Please design the handle cover for a hoist lever. The lever's end is a pressed steel channel, 37 mm wide and 18 mm high, open below, with its upper edges rounded to 4.5 mm. It is straight for more than 100 mm, and its end is closed by a wall of the same sheet, with corners rounded to 8 mm.

A gloved or greasy hand pulls sideways on it with up to 250 N, stroke after stroke, and sometimes pulls along the lever too. The cover must not creep off, and nobody should feel the sheet's edges through it. One hand has to fit. It will meet oil, rain and frost, and the hoist gets dropped on its lever end. 20,000 a year.

Oil rules out natural rubber, so this is moulded NBR. It is a closed sleeve, 94 mm long, enough for one hand.

It holds by its own stretch. The cavity is 0.6 mm smaller than the channel on every side, 35.8 x 16.8 mm, so no glue or screw is needed. The cavity is 90.2 mm deep, which leaves a 3.8 mm end wall to cover the end of the steel and take knocks.

Outside it measures 42 x 23.5 mm with rounded edges, so the wall is a little over 3 mm on all four sides and cures evenly. A collar at the front, 1.5 mm proud, stops the hand from sliding toward the hoist, and a heel, 0.8 mm proud, helps to keep it from slipping off the end. Crossed grooves on both broad faces give grip; at 0.5 mm they are shallow enough to leave the mould easily.

The mould needs one core, pulled out from the open end.

When the lever hangs down, rain runs along the open channel into the closed end. Without a drain nearly 50 ml could stay there, rust the steel and freeze. So a 5 mm hole goes through the underside, on the centre line and 86 mm from the open end, just short of the steel's end wall. A pin in the lower half of the mould shapes it.

CAD program (CadQuery, mm):

```python
"""Grip."""

import cadquery as cq

PLAY = 0.2  # between the lever's end and the sleeve's end wall


def symmetric(half):
    """Corners (x, y, radius) of a right half, completed by the left half."""
    return half + [(-x, y, r) for x, y, r in reversed(half) if x]


LEVER_H = 18
LEVER_EDGE = 4.5
LEVER_W = 37
LEVER = symmetric([(0, 62, 45), (64, 1, 14), (35.5, -34, 30), (32.5, -124, 80), (LEVER_W / 2, -166, 80), (LEVER_W / 2, -282, 8)])
GRIP_Y, GRIP_L, GRIP_W, GRIP_H, GRIP_EDGE, GRIP_SQUEEZE, HATCH, DIAMONDS = -192, 94, 42, 23.5, 5.5, 0.6, (6, 9.5), (5, 8)


def grip_room(length):
    return (
        cq.Workplane("XZ")
        .rect(LEVER_W - 2 * GRIP_SQUEEZE, LEVER_H - 2 * GRIP_SQUEEZE)
        .extrude(length)
        .edges("|Y").edges(">Z").fillet(LEVER_EDGE)
        .edges("|Y").edges("<Z").fillet(0.5)
    )


GRIP_DEPTH = GRIP_Y - min(y for x, y, r in LEVER) + PLAY


def grip_body():
    grip = cq.Workplane("XZ").rect(GRIP_W, GRIP_H).extrude(GRIP_L - 4).edges("|Y").fillet(GRIP_EDGE)
    for start, length, proud, edge in ((0, 4.5, 1.5, 1), (GRIP_L - 9, 9, 0.8, 3)):  # collar and heel
        bead = (
            cq.Workplane("XZ")
            .workplane(offset=start)
            .rect(GRIP_W + 2 * proud, GRIP_H + 2 * proud)
            .extrude(length)
            .edges("|Y").fillet(GRIP_EDGE + proud)
            .faces("<Y or >Y").edges().fillet(edge)
        )
        grip = grip.union(bead)
    (across, along), (columns, rows) = HATCH, DIAMONDS
    diamond = [(0.4 * across, 0), (0, 0.4 * along), (-0.4 * across, 0), (0, -0.4 * along), (0.4 * across, 0)]
    hatch = cq.Sketch().rect(columns * across, rows * along)
    for count in ((columns, rows), (columns + 1, rows + 1)):
        hatch = hatch.rarray(across, along, *count).polygon(diamond, mode="s").reset()
    for side in (1, -1):
        grooves = (
            cq.Workplane("XY", origin=(0, 2 - GRIP_L / 2, side * GRIP_H / 2))
            .placeSketch(hatch)
            .extrude(-side * 0.5)
        )
        grip = grip.cut(grooves)
    return grip


DRAIN_D, DRAIN_AT = 5, 86  # its place counts from the open end, just short of the steel's end wall


def drain():
    """A hole through the underside only, where the channel is open."""
    return cq.Workplane("XY", origin=(0, -DRAIN_AT, -GRIP_H)).circle(DRAIN_D / 2).extrude(GRIP_H)


result = grip_body().cut(grip_room(GRIP_DEPTH)).cut(drain())
```
